Fixed, ported end of a six-way rotary valve for blood and buffer. Datum: its seal face at z 0, z away from the rotor.

- Rotor: a soft disc, 17.8 across at its face, pressed on z 0 with 240 N. Its grooves join neighbouring ports on radius 6.5, 60° apart from 0°.
- Below z 0 stands a ring 34 outside and 19.2 inside. Two 3 mm dowels rise from it by 5, on radius 13 at 30 and 150°.
- Three M2.5 × 25 screws hold the head, on radius 13 at 90, 210 and 330°. Their threads begin at z -14. They must come out with the lines connected.
- Lines: 1.6 mm tube in 10-32 flat-bottom ports, 8 deep, with nuts 8 across.
- Bleach, alcohol and blood; 1.4 bar at most.
- 100 a year.

Six nuts of 8 mm do not fit on radius 6.5, where neighbours are only 6.5 apart. So each port leans out by 20°. Its mouth then lies on radius 11.6, and 3.6 mm is left between nuts. The outer end is a 20° cone, so that every port is square to its surface. Passages of 0.8 mm lead on to the seal face and hold little liquid.

Glass-filled PPS stands bleach and alcohol, and is stiff enough to stay flat under the rotor. The head is turned from rod, 34 across and 16 high, and its ports are milled. The seal face has no rim, so it can be lapped.

The screws sit between the nuts in 5 mm counterbores, with their seats at z 6. That gives 25 - 6 - 14 = 5 mm of thread. Each carries 80 N from the rotor. The dowel holes are 6 deep, and their spacing lets the head on one way only.

The model, in CadQuery:

```python
"""Harvest head. Its seal face lies at z 36 here, so every height is 36 more than in the brief; z points the same way."""

import math
import cadquery as cq


def sin(a):
    return math.sin(math.radians(a))


def cos(a):
    return math.cos(math.radians(a))


def tan(a):
    return math.tan(math.radians(a))


def polar(r, a):
    return r * cos(a), r * sin(a)


UNF_10 = (4.83, 0.794)  # 10-32 flat-bottom fluid port
VALVE_PORT_DEPTH = 8
LEAD_IN = 0.3
CLEAR_M2_5 = 2.9
VALVE_D = 34
VALVE_L = 52
SEAL_FACE = 36
VALVE_PCR = 13
HEAD_SCREWS = (90, 210, 330)
HEAD_DOWELS, DOWEL_D, DOWEL_GRIP, DOWEL_PLAY = (30, 150), 3, 5, 0.03  # they centre the head and let it on one way only
SEAL_R, PORT_SPLAY, HEAD_CROWN, PASSAGE_D, VALVE_STEP = 6.5, 20, 6, 0.8, 60
PORT_REACH = (HEAD_CROWN - SEAL_R) * sin(PORT_SPLAY) + (VALVE_L - SEAL_FACE) * cos(PORT_SPLAY)


def core(thread):
    """The tap drill."""
    return round(thread[0] - thread[1], 1 if thread[0] > 3 else 2)


def turned(profile):
    """A solid of revolution about z from (radius, z) corners."""
    return cq.Workplane("XZ").polyline(profile).close().revolve(360, (0, 0, 0), (0, 1, 0))


def port_thread(thread, depth):
    return round(depth - 1.5 * thread[1] - 0.15, 1)


def port(thread, depth):
    """Its flat floor stops the tube's end, and the nut presses a flangeless ferrule on it.

    The cutter has its mouth at z 0 and takes the passage to the seal face with it.
    """
    r, length = core(thread) / 2, port_thread(thread, depth)
    passage_end = VALVE_L - SEAL_FACE + 0.2
    return turned([
        (0, 0.5),
        (thread[0] / 2, 0.5),
        (thread[0] / 2, -length),
        (r, -length),
        (r, -depth),
        (PASSAGE_D / 2, -depth),
        (PASSAGE_D / 2, -passage_end),
        (0, -passage_end),
    ])


HEAD_SINK_D = 5
HEAD_SCREW_Z = 42


def valve_head_profile():
    r = VALVE_D / 2
    return [(r, SEAL_FACE), (r, VALVE_L - (r - HEAD_CROWN) * tan(PORT_SPLAY)), (HEAD_CROWN, VALVE_L)]


head = turned([(0, SEAL_FACE), *valve_head_profile(), (0, VALVE_L)])

# Screw holes, sunk from the crown
head = (
    head.copyWorkplane(cq.Workplane("XY", origin=(0, 0, VALVE_L)))
    .pushPoints([polar(VALVE_PCR, a) for a in HEAD_SCREWS])
    .cboreHole(CLEAR_M2_5, HEAD_SINK_D, VALVE_L - HEAD_SCREW_Z)
)

# Dowel holes with a lead-in, from the seal face; y is reversed when seen from below
dowel_hole_d = DOWEL_D + DOWEL_PLAY
below = cq.Plane(origin=(0, 0, SEAL_FACE), xDir=(1, 0, 0), normal=(0, 0, -1))
head = (
    head.copyWorkplane(cq.Workplane(below))
    .pushPoints([polar(VALVE_PCR, -a) for a in HEAD_DOWELS])
    .cskHole(dowel_hole_d, dowel_hole_d + 2 * LEAD_IN, 90, depth=DOWEL_GRIP + 1)
)

# Splayed ports and their passages
port_cutter = (
    port(UNF_10, VALVE_PORT_DEPTH)
    .translate((0, 0, PORT_REACH))
    .rotate((0, 0, 0), (0, 1, 0), PORT_SPLAY)
    .translate((SEAL_R, 0, SEAL_FACE))
)
for a in range(0, 360, VALVE_STEP):
    head = head.cut(port_cutter.rotate((0, 0, 0), (0, 0, 1), a))

result = head
```
